At the top of a freezer, this part holds the pin that the door turns on and leads the display's cable from door to cabinet. Positions are from the pin's axis.

- It lies on a flat 30 mm flange of the cabinet, which starts 37 mm behind the axis. Two M6 threads are 51 and 95 mm behind, in line with the pin.
- Pin: hollow, 12.03 mm across where it is pressed in, reaching down into the door.
- The cable comes up through the pin and down into the cabinet 43 mm left and 78 mm behind, through a grommet in a 12 mm hole.
- A cover lands on this part, with M4 screws 75 mm left, 53 and 95 mm behind.
- Sideways load on the pin: about 33 N from the door's weight and 86 N from hauling on the open door.
- The cabinet's lid leaves room to 90.5 mm left and 111.5 mm behind.
- 3,000 a year.

Pin, cable hole and cover all sit on one level, so a flat plate does the job without a fold. It is S235, laser-cut and zinc plated.

At 4 mm thick it gives the pin a press seat and holds 4 / 0.7 = 5.7 turns of each M4 cover screw.

The plate measures 105.5 x 125 mm. That is far more than the load needs, but it has to reach the cable's way down and the cover's screws. It stays 0.5 mm clear of the lid on the left and behind.

Even if both sideways loads act together, the nearer M6 screw takes 119 N x 95 / 44 = 257 N.

The pin's hole is reamed to 12 mm, so the pin is held by 0.03 mm of interference. The M6 screws have 6.6 mm holes, which let the hinge be aligned with the lower one. The corners are rounded to 4 mm.

CAD program (build123d, mm):

```python
"""Upper hinge. x runs right from the cabinet's middle, y back from its front, z up from the floor; the pin's axis is at PIVOT."""

from build123d import *

X, Y, Z = Vector(1, 0, 0), Vector(0, 1, 0), Vector(0, 0, 1)
SIDES, CUT = (-1, 1), Mode.SUBTRACT
HALF = 373.5
TOP = 1777
FLANGE_X = 358  # screws in the side panels' flanges
PIVOT = Vector(358, -33, 0)
SEAT_HALF = 22
HINGE_T, TOP_SEAT_Y, TOP_HINGE_X, TOP_HINGE_Y = 4, 40, 268, (-47, 78)
CABLE_HOLE, CAP_SCREWS = Vector(315, 45, TOP), [Vector(283, y, TOP + HINGE_T) for y in (20, 62)]


def box(xs, ys, zs, mode=Mode.ADD):
    """A block between two values on each axis."""
    with Locations((min(xs), min(ys), min(zs))):
        Box(*(abs(b - a) for a, b in (xs, ys, zs)), align=Align.MIN, mode=mode)


def seat(at, out):
    """The place of a piece whose z axis points along out."""
    return Plane(Vector(at), x_dir=Y if abs(out.X) == 1 else X - out * out.X, z_dir=out).location


def pins(starts, way, d, length, mode=Mode.ADD):
    with Locations(*[seat(at, way) for at in starts]):
        Cylinder(d / 2, length, align=(Align.CENTER, Align.CENTER, Align.MIN), mode=mode)


def holes(places, axis, d, reach=8):
    pins([Vector(at) - axis * reach for at in places], axis, d, 2 * reach, CUT)


with BuildPart() as hinge:
    box((TOP_HINGE_X, HALF), TOP_HINGE_Y, (TOP, TOP + HINGE_T))
    fillet(hinge.edges().filter_by(Axis.Z), 4)
    holes([PIVOT + Z * TOP, CABLE_HOLE], Z, 12)
    holes([(FLANGE_X, TOP_SEAT_Y + s * SEAT_HALF, TOP) for s in SIDES], Z, 6.6)
    holes(CAP_SCREWS, Z, 4)  # M4

result = hinge.part
```
